This moving part spreads the push of one central drive over 96 pipette pistons and keeps them level. Datum: centre of its underside; y to the rear.

- It runs on four 6 mm rods at (±50, ±39) in ball bushes 12 mm across and 19 long. The bush seats must be within 0.02 mm of position.
- The piston carrier hangs below it on M3 screws at (±18, 0 and ±39), (±36, ±18), (±56, 0).
- The drive's flat foot, 72 × 68 × 7 mm, slides in from the rear as the cartridge goes in. It rests at z 13, from y −35 to 33. Two M4 thumb screws at x ±27, y 0 pull the block back up.
- At the top of travel, a fixed 8 mm screw end reaches down to z 4.3 at the centre, and a 13 mm bolt head to z 10.5 at y −25.
- Push 470 N, pull 190 N.
- Side walls of the head are 123 mm apart.
- 200 a year.

The bushes and the foot want different heights, so the block has a U section. Its two sides are 21 mm high and take the 19 mm bushes whole. Between them a channel 80 mm wide drops to 13 mm, where the foot lies with 4 mm to spare on each side.

A groove, 15 mm wide and 10 deep, runs from y −34 out through the rear. It clears the screw end by 1.3 mm and the bolt head by 1 mm on each side. Being open at the back, it lets both pass as the cartridge slides in. Only 3 mm of floor remains there, but the drive's foot bridges it.

All four bush seats are bored in one set-up, because four bushes on four rods bind if the patterns differ. Blind M3 threads stop short of the channel floor. The piece is milled from a block of 6061 and anodised with its fits masked.

The model, in OpenSCAD:

```openscad
// Piston block.

$fn = 96;
eps = 0.01;

function grid(xs, ys) = [for (x = xs, y = ys) [x, y]];
function pair(offset) = [-offset, offset];

PITCH = 9;
M3 = 3;
M3_PITCH = 0.5;
M3_CORE = 2.5;
M3_DEPTH = 8;
POINT = 1 / tan(59);  // length of a drill's point over its radius
LEAD_IN = 0.3;
CARTRIDGE_L = 122;
CARTRIDGE_W = 96;
CARTRIDGE_R = 4;
PISTON_BLOCK_H = 21;
MARGIN_Y = 39;
PLATE_SCREWS = concat(
    grid(pair(2 * PITCH), [-MARGIN_Y, 0, MARGIN_Y]),
    grid(pair(4 * PITCH), pair(2 * PITCH)),
    grid(pair(56), [0])
);  // six of them stand between pistons
GUIDE_RODS = grid(pair(50), pair(MARGIN_Y));
ROD_D = 6;
BUSH_D = 12;
BUSH_L = 19;
// the drive's foot lies in this channel
CHANNEL_W = 80;
CHANNEL_FLOOR = 13;
POCKET_R = 6;
// room for the drive's screw end and the bolt head
GROOVE_W = 15;
GROOVE_DEPTH = 10;
GROOVE_FRONT = -34;
RAM_SCREWS = grid(pair(3 * PITCH), [0]);
RAM_SCREW_D = 4;

module at(points) {
    for (p = points) translate(p) children();
}

module rounded_rectangle(l, w, r) {
    offset(r = r) square([l - 2 * r, w - 2 * r], center = true);
}

// A stepped hole for a bush and its rod, from z = 0 upward.
module bush_hole() {
    r = BUSH_D / 2;
    rod_r = (ROD_D + 2) / 2;
    rotate_extrude()
        polygon([
            [0, -eps],
            [r + LEAD_IN, -eps],
            [r + LEAD_IN, 0],
            [r, LEAD_IN],
            [r, BUSH_L],
            [rod_r, BUSH_L],
            [rod_r, PISTON_BLOCK_H + eps],
            [0, PISTON_BLOCK_H + eps]
        ]);
}

// A blind tapped hole with a drill point, from z = 0 upward.
module tapped(d, core, pitch, depth, run_out = 3) {
    bottom = depth + run_out * pitch;
    rotate_extrude()
        polygon([
            [0, -eps],
            [d / 2, -eps],
            [d / 2, depth],
            [core / 2, depth],
            [core / 2, bottom],
            [0, bottom + POINT * core / 2]
        ]);
}

module cartridge_plate(thickness) {
    linear_extrude(thickness)
        rounded_rectangle(CARTRIDGE_L, CARTRIDGE_W, CARTRIDGE_R);
}

difference() {
    cartridge_plate(PISTON_BLOCK_H);

    translate([-CHANNEL_W / 2, -CARTRIDGE_W / 2 - eps, CHANNEL_FLOOR])
        cube([CHANNEL_W, CARTRIDGE_W + 2 * eps, PISTON_BLOCK_H]);

    // open to the rear
    translate([0, GROOVE_FRONT + CARTRIDGE_W / 2, CHANNEL_FLOOR - GROOVE_DEPTH])
        linear_extrude(GROOVE_DEPTH + eps)
            rounded_rectangle(GROOVE_W, CARTRIDGE_W, POCKET_R);

    at(GUIDE_RODS) bush_hole();

    at(PLATE_SCREWS) tapped(M3, M3_CORE, M3_PITCH, M3_DEPTH);

    at(RAM_SCREWS)
        translate([0, 0, -eps])
            cylinder(d = RAM_SCREW_D, h = PISTON_BLOCK_H);
}
```
